This part closes a drone's battery tray for good, by welding, and must be V-0 flame-retardant. The tray's rim measures 100 x 36.2 mm with 1 mm walls and corner radii of 2 mm in front and 8 mm behind. Only 1.6 mm is free above the rim, and the pack is swung up into a close bay. Through the top, 39.8 mm behind the centre, comes a power socket of 4.8 x 18 mm. Its circuit board, 32.6 mm wide and 1 mm thick, stands upright across the tray 36.4 to 37.4 mm behind the centre, with its top edge 0.5 mm below the rim. At the rear a sliding latch sits in a notch about 10 mm wide that runs up the whole end wall. The latch's top is 12.7 mm below the rim. Its two side rails, 3 to 7 mm off the middle and 42.4 to 48.8 mm behind the centre, have their tops 21.3 mm below it. In a hard climb the latch is pushed upward with about 2.4 N, and nothing else holds it down. 60,000 a year.

The lid has three jobs: close the tray, fill the notch and keep the latch down. One moulding in V-0 PC-ABS does all three, so the latch needs no fastener of its own.

The plate is 1 mm thick, which leaves 0.6 mm under the bay's roof. Its upper edge is chamfered by 0.7 mm to lead the pack in. A spigot 0.8 mm deep fits inside the rim with 0.08 mm of gap and locates the lid for welding. It is broken for 1.8 mm on each side to clear the circuit board. If plate and rim met flat, an ultrasonic weld would be uneven and weak: it needs a ridge that melts first. One runs under the plate along the middle of the rim's wall, 0.3 mm high and 0.35 mm wide at its foot, left out at the notch. Spread over the 1 mm wall it leaves a film of up to 0.06 mm, which adds as much to the play over the latch and still leaves 0.54 mm under the bay's roof.

A tongue 12.55 mm long drops into the notch, shuts it and ends 0.15 mm above the latch's top. Two ribs, 21.15 mm long, end 0.15 mm above its rails. The latch can slide but not lift or tip. Each rib is 6.2 x 1.7 mm at its root, ample for a share of 2.4 N.

Tongue and ribs taper by 0.55 degrees and point the same way as the spigot, so one core forms them all. The socket's opening has 0.15 mm of room all round.

CAD program (CadQuery, mm):

```python
"""Battery lid."""

import math
import cadquery as cq

DRAFT = 0.8
BATTERY = (100, 36.2, 24.7)
BATTERY_WALL = 1
BATTERY_R = (2, 8)  # front and rear corners: turned round, the pack doesn't pass the bay's mouth
LEAD_IN = 0.8
LATCH_W = 9.6
LATCH_TOP = 12
LATCH_RAIL, LATCH_RAIL_Y = (6.4, 2.4), (3, 7)  # length, height; inner and outer face
LATCH_PLAY = 0.15
PACK_BOARD, PACK_BOARD_AT = (32.6, 21.2, 1), (36.4, 0, 13.6)
SOCKET_X = 39.8
SOCKET = (4.8, 18)

PACK_END, PACK_SIDE = BATTERY[0] / 2, BATTERY[1] / 2


def slope(height, draft=DRAFT):
    return abs(height) * math.tan(math.radians(draft))


def outline(plan, grow=0):
    """The pack's closed outline on a workplane, moved outward by grow."""
    x, y = PACK_END + grow, PACK_SIDE + grow
    front, rear = [max(r + grow, 0.2) for r in BATTERY_R]
    return (
        plan.moveTo(front - x, -y)
        .lineTo(x - rear, -y)
        .tangentArcPoint((x, rear - y), relative=False)
        .lineTo(x, y - rear)
        .tangentArcPoint((x - rear, y), relative=False)
        .lineTo(front - x, y)
        .tangentArcPoint((-x, y - front), relative=False)
        .lineTo(-x, front - y)
        .tangentArcPoint((front - x, -y), relative=False)
        .close()
    )


def drafted(z0, z1, grow=0, draft=DRAFT):
    """A prism of the pack's outline that has its size at z0 and narrows toward z1."""
    base = outline(cq.Workplane("XY", origin=(0, 0, z0)), grow)
    end = outline(base.workplane(offset=z1 - z0), grow - slope(z1 - z0, draft))
    return end.loft(ruled=True, combine=False)


def drafted_block(x0, x1, y0, y1, z0, z1, draft):
    """A block that has its size at z0 and narrows toward z1."""
    length, width, less = x1 - x0, y1 - y0, 2 * slope(z1 - z0, draft)
    return (
        cq.Workplane("XY", origin=((x0 + x1) / 2, (y0 + y1) / 2, z0))
        .rect(length, width)
        .workplane(offset=z1 - z0)
        .rect(length - less, width - less)
        .loft(ruled=True, combine=False)
    )


PACK_INSIDE = PACK_END - BATTERY_WALL - 0.2
RAIL_X, RAIL_TOP = PACK_INSIDE - LATCH_RAIL[0], BATTERY_WALL + LATCH_RAIL[1]

spigot = (
    drafted(0.01, -0.8, -BATTERY_WALL - 0.08)
    .cut(drafted(-1, 0.1, -2 * BATTERY_WALL - 0.1))
    .cut(
        cq.Workplane("XY", origin=(PACK_BOARD_AT[0] - 0.4, 0, 0))
        .box(PACK_BOARD[2] + 0.8, 60, 4, centered=(False, True, True))
    )
)

# it melts first, and welds the plate to the middle of the rim's wall
ridge = (
    drafted(0.01, -0.3, 0.18 - BATTERY_WALL / 2, 27)
    .cut(drafted(-0.4, 0.1, 0.03 - BATTERY_WALL / 2, 27))
    .cut(
        cq.Workplane("XY", origin=(PACK_END - 2, 0, 0))
        .box(3, LATCH_W + 1.2, 2, centered=(False, True, True))
    )  # none at the latch's notch
)

half, outer = LATCH_W / 2, LATCH_RAIL_Y[1]

# the tongue holds the latch's nose down
tongue = drafted_block(
    PACK_INSIDE - 0.9, PACK_END - 0.05, -half - 0.28, half + 0.28,
    0.01, LATCH_TOP + LATCH_PLAY - BATTERY[2], 0.55,
)
# and these ribs its rails
rib = drafted_block(
    RAIL_X + 0.1, PACK_INSIDE - 0.1, half + 0.1, outer - 0.4,
    0.01, RAIL_TOP + LATCH_PLAY - BATTERY[2], 0.55,
)

socket = (
    cq.Workplane("XY", origin=(SOCKET_X, 0, -2))
    .rect(SOCKET[0] + 0.3, SOCKET[1] + 0.3)
    .extrude(4)
    .edges("|Z")
    .fillet(0.6 + 0.15)
)

lid = (
    drafted(0, BATTERY_WALL)
    .faces(">Z")
    .edges()
    .chamfer(LEAD_IN - 0.1)
    .union(spigot)
    .union(ridge)
    .union(tongue)
    .union(rib)
    .union(rib.mirror("XZ"))
    .cut(socket)
)

result = lid
```
